- Swings the tooling of a welding clamp through 90 degrees and presses it on the sheet.
- Datums: the shaft's axis, x along the arm, and z = 0 at the arm's face toward the head, 0.5 mm off the head's boss.
- Shaft: a hexagon 25.96 mm across flats, two flats parallel to x, 22.5 mm long from z = 0, with a 1 mm root radius. Its slit end is spread by a screw to grip the arm.
- That screw has a flange 35 mm wide and 2 mm thick, starting 23 mm from z = 0. It must not stand proud.
- Tooling face: 29 mm to the side of the axis. M10 screws and 8 mm dowels in turn, 16 mm apart, six positions, the outermost at x 172.
- Torque: 270 N m at every stroke, 1,300 N m held, with the tool at any position.
- Sweep radius: 220 mm at most.
- Weld spatter; 1,500 a year.

The arm is a bending beam with a torque socket. Plate of 42CrMo4, already at 34 HRC, is flame cut, milled all over and broached, so nothing distorts afterwards. Zinc plating protects it.

The bar is 32 mm deep in the pressing direction and 25 mm thick. With 1,300 N m from a tool at x 172, the force is 7.56 kN. At the innermost hole, x 92, the stress is 7,560 × 80 / 2,900 = 209 MPa, against a yield of about 900 MPa.

The socket is 26 mm across flats, a slip fit until the shaft is spread. Its mouth has a 1 mm chamfer to clear the shaft's root radius. The hub's 25.5 mm radius leaves 10.5 mm outside the socket's corners, and a 20 mm radius eases the throat.

A pocket 36 mm wide and 2.3 mm deep takes the screw's flange flush, with 0.3 mm free under it. The holes are 11 and 8 mm, right through. The far corner sweeps 191 mm.

CAD program (CadQuery, mm):

```python
"""Arm. Of plate that is quenched and tempered to 34 HRC. The face toward the head lies at z = 0."""

import cadquery as cq
from math import cos, pi, tan

LEAD = 0.5  # lead-in chamfer
HEX_AF = 26
HEX_ROOT = 1
ARM_L, ARM_W, ARM_T, ARM_OFFSET = 181, 32, 25, 29
ARM_HUB_R, ARM_KNEE, ARM_THROAT = 25.5, 30, 48
ARM_POCKET_D = 36
ARM_POCKET_DEPTH = 2.3
TOOL_FIRST, TOOL_PITCH, TOOL_SCREW_D, TOOL_DOWEL_D, TOOL_EDGE = 9, 16, 11, 8, 0.3  # for M10 screws and 8 H7 dowels
TOOL_HOLES = [ARM_L - TOOL_FIRST - k * TOOL_PITCH for k in range(6)]


def outline(corners):
    """A polygon of (x, y, corner radius)."""
    points = [c[:2] for c in corners]
    sketch = cq.Sketch().polygon([*points, points[0]])
    for x, y, radius in corners:
        if radius:
            sketch = sketch.reset().vertices(cq.selectors.NearestToPointSelector((x, y, 0))).fillet(radius)
    return sketch.reset()


def arm_outline():
    face, back = -ARM_OFFSET, -ARM_OFFSET - ARM_W
    heel = ARM_HUB_R * tan(pi / 8)
    return outline([(ARM_L, back, 0), (ARM_L, face, 0), (ARM_THROAT, face, 20), (ARM_HUB_R - 3, ARM_HUB_R, ARM_HUB_R),
                    (-ARM_HUB_R, ARM_HUB_R, ARM_HUB_R), (-ARM_HUB_R, -heel - 3, ARM_HUB_R), (ARM_KNEE, back, 30)])


clamping_face = cq.Workplane(cq.Plane(origin=(0, -ARM_OFFSET, -ARM_T / 2), xDir=(1, 0, 0), normal=(0, 1, 0)))

arm = cq.Workplane("XY").placeSketch(arm_outline()).extrude(-ARM_T)
arm = arm.cut(cq.Workplane("XY").polygon(6, HEX_AF / cos(pi / 6)).extrude(-ARM_T))
arm = arm.newObject(arm.faces(">Z").val().innerWires()).edges().chamfer(HEX_ROOT)

arm = arm.cut(cq.Workplane("XY", origin=(0, 0, -ARM_T)).circle(ARM_POCKET_D / 2).extrude(ARM_POCKET_DEPTH))
arm = arm.newObject(arm.faces("<Z").val().innerWires()).edges().chamfer(LEAD)

for d, row in [(TOOL_SCREW_D, TOOL_HOLES[::2]), (TOOL_DOWEL_D, TOOL_HOLES[1::2])]:
    arm = arm.copyWorkplane(clamping_face).pushPoints([(x, 0) for x in row]).cskHole(d, d + 2 * TOOL_EDGE, 90)

result = arm
```
